This part closes the motor end of a robot's joint drive. It carries the rotor's rear bearing and the driver board. Heights run inward from the board's seat, radii from the shaft axis.

- Housing: end face at 2 mm, bore 115.04 mm, outside 128 mm; four M3 threads on a 121.5 mm circle, at 45 degrees. The screws come through from the rear cover.
- Board: 112 mm across, three M3 screws on a 104 mm circle at 30, 150 and 270 degrees. Parts under it need 2.2 mm of room.
- Bearing: 15 × 24 × 5 mm, from 7 to 12 mm. It must slide, pushed by a wave spring 1 mm high when fitted, at about 20 N.
- Code ring on the shaft: 26 mm across, from 1.8 to 3.8 mm.
- Windings: radii 44.8 to 54.7 mm, beginning at 5 mm.
- Three 3.5 mm phase wires pass at (−24, 45), (0, 45) and (24, 45), and a thermistor pair at (−51, 0).
- Rotor: 0.3 kg at 4,200 rpm. 360 shields a year.

Everything that matters here is concentric, so I turn the shield from 7075 and drill it afterwards. A 115 mm spigot centres it in the housing bore, and a 2 mm flange is clamped under the cover's screws.

The plate is 4 mm thick, which leaves 1 mm to the windings. A recess 2.2 mm deep makes room for the parts under the board, with a 1.8 mm web left. A 28 mm pocket in the middle clears the code ring by 1 mm all round.

The bearing seat is 24.03 mm, so the outer ring can slide. The wave spring stands on an inner lip. A ledge 0.3 mm behind the bearing stops the rotor if a shock overcomes the spring. The boss round the seat is 28 mm across, a wall of 2 mm, enough for a light rotor.

Each phase wire has a hole of its own, 8.5 mm wide, and the thermistor's pair one of 3.4 mm.

CAD program (FreeCAD, mm):

```python
"""Large end shield. Carries the driver board, and the rear bearing, which floats on a wave spring.

The board's seat lies on z = -92.5, and +z runs inward, toward the motor.
"""

import math
import FreeCAD as App
import Part
from FreeCAD import Vector

PILOT = 0.04
BOND = 0.04
SLIP = 0.03  # play of the rotor bearing in its seat
LEAD = 0.5  # lead-in chamfer
CLEARANCE = {2: 2.4, 3: 3.4, 4: 4.5, 5: 5.5, 6: 6.6, 8: 8.8}


class Driver:
    """One size of driver board, with its wires."""

    def __init__(self, circle, phases, wire):
        self.circle = circle  # of its screws
        self.phases = phases  # the wires' holes: size, pitch and row
        self.wire = wire  # mm2 of a phase or supply wire, its diameter in PTFE, and its hole in the end shield


LARGE_DRIVER = Driver(104, (3.75, 24, -45), (4, 3.5, 8.5))


class Drive:
    """One size of joint module. Its axis is z, its hub's face lies on z = 0, and all else lies below."""

    def __init__(self, motor, bearing, gears, hub, shell, shaft, board):
        self.motor = motor  # stator's diameter, stack, length over the windings, stator's bore, rotor's bore, bare rim, slots
        self.bearing = bearing  # crossed rollers: bore, outside, width, static kN, grams of the outer and of the inner ring
        self.gears = gears  # length, grams, diameter of the drive pins, centre screw, its length
        self.hub = hub  # flange's diameter and thickness, screw circle, thread, recess, shoulder, seal's outside
        self.shell = shell  # diameters of the collar, the body and the rear rim; thread of the board's screws
        self.shaft = shaft  # rotor bearings' number, bore and outside; the sun's shank
        self.board = board

    z_nose = property(lambda d: -d.hub[1] - 0.5)
    z_bearing = property(lambda d: d.z_nose - LOCK_RING)
    z_gears = property(lambda d: d.z_bearing - d.bearing[2])
    z_bulkhead = property(lambda d: d.z_gears - d.gears[0])
    z_motor = property(lambda d: d.z_bulkhead - BULKHEAD)
    z_shield = property(lambda d: d.z_motor - d.motor[2] - 2)
    z_rim = property(lambda d: d.z_shield - SHIELD / 2)
    z_board = property(lambda d: d.z_shield - SHIELD)
    z_rear_bearing = property(lambda d: d.z_shield + SHIELD_DISH + WAVE_SPRING[0])
    cover_circle = property(lambda d: (d.motor[0] + d.shell[2]) / 2)
    cover_screw = property(lambda d: 3 if d.shell[2] - d.motor[0] > 12 else 2)


LOCK_RING = 5.5
BULKHEAD = 4.5
SHIELD = 4
BOARD_ROOM = 2.2
ROTOR_BEARING = 5
SHIELD_DISH, BEARING_FLOAT, WAVE_SPRING = 2, 0.3, (1, 1.5, 0.25, 1.2)  # the spring's fitted and free height, thickness and width
CODE_RING = (26, 2)
SENSOR_GAP = 1.8
THERMISTOR_WAY = 3.4
LARGE = Drive((115, 20, 33, 87, 72, 2.8, 24), (60, 90, 13, 24.3, 173, 127), (22, 680, 5, 8, 14),
              (86, 8, 74, 6, 50, 66, 82), (120, 120, 128, 3), ("6802", 15, 24, 9), LARGE_DRIVER)
Z = Vector(0, 0, 1)


def polar(radius, degrees):
    return radius * math.cos(math.radians(degrees)), radius * math.sin(math.radians(degrees))


def circle_of(diameter, count, start=0):
    return [polar(diameter / 2, start + 360 * k / count) for k in range(count)]


def half_section(corners):
    """The half section (r, z) of a turned piece; a corner (r, z, c) is chamfered."""
    points = []
    for k, corner in enumerate(corners):
        here = Vector(corner[0], 0, corner[1])
        near = [Vector(c[0], 0, c[1]) for c in (corners[k - 1], corners[(k + 1) % len(corners)])]
        points += [here + (p - here).normalize() * corner[2] for p in near] if len(corner) > 2 else [here]
    return Part.Face(Part.makePolygon(points + [points[0]]))


def cover_holes(d):
    return circle_of(d.cover_circle, 4, 45)


def board_holes(d):
    return circle_of(d.board.circle, 3, 30)


def phase_holes(d):
    _, pitch, row = d.board.phases
    return [(k * pitch, -row) for k in (-1, 0, 1)]


def thermistor_hole(d):
    return 1 - d.board.circle / 2, 0


d = LARGE

rim, spigot, bearing = d.shell[2] / 2, (d.motor[0] + BOND - PILOT) / 2, (d.shaft[2] + SLIP) / 2
boss, recess, lip = d.z_rear_bearing + ROTOR_BEARING, d.board.circle / 2 - 3.5, d.shaft[2] / 2 - 2
dish, stop, pocket, roof = d.z_shield + SHIELD_DISH, d.z_rear_bearing - BEARING_FLOAT, CODE_RING[0] / 2 + 1, d.z_board + SENSOR_GAP + CODE_RING[1] + 0.6
shield = half_section([(bearing, boss, 0.3), (lip + 4, boss), (lip + 4, dish), (pocket + 2, dish), (pocket + 2, d.z_shield), (spigot, d.z_shield, LEAD), (spigot, d.z_rim), (rim, d.z_rim),
                       (rim, d.z_board), (recess, d.z_board), (recess, d.z_board + BOARD_ROOM), (pocket, d.z_board + BOARD_ROOM), (pocket, roof), (lip, roof), (lip, dish),
                       (lip + 1.3, dish), (lip + 1.3, stop), (bearing, stop)]).revolve(Vector(0, 0, 0), Z, 360)
for holes, diameter in ((cover_holes(d), CLEARANCE[d.cover_screw]), (board_holes(d), d.shell[3]), (phase_holes(d), d.board.wire[2]), ([thermistor_hole(d)], THERMISTOR_WAY)):
    for x, y in holes:
        shield = shield.cut(Part.makeCylinder(diameter / 2, SHIELD, Vector(x, y, d.z_board), Z))

result = shield
Part.show(result)
```
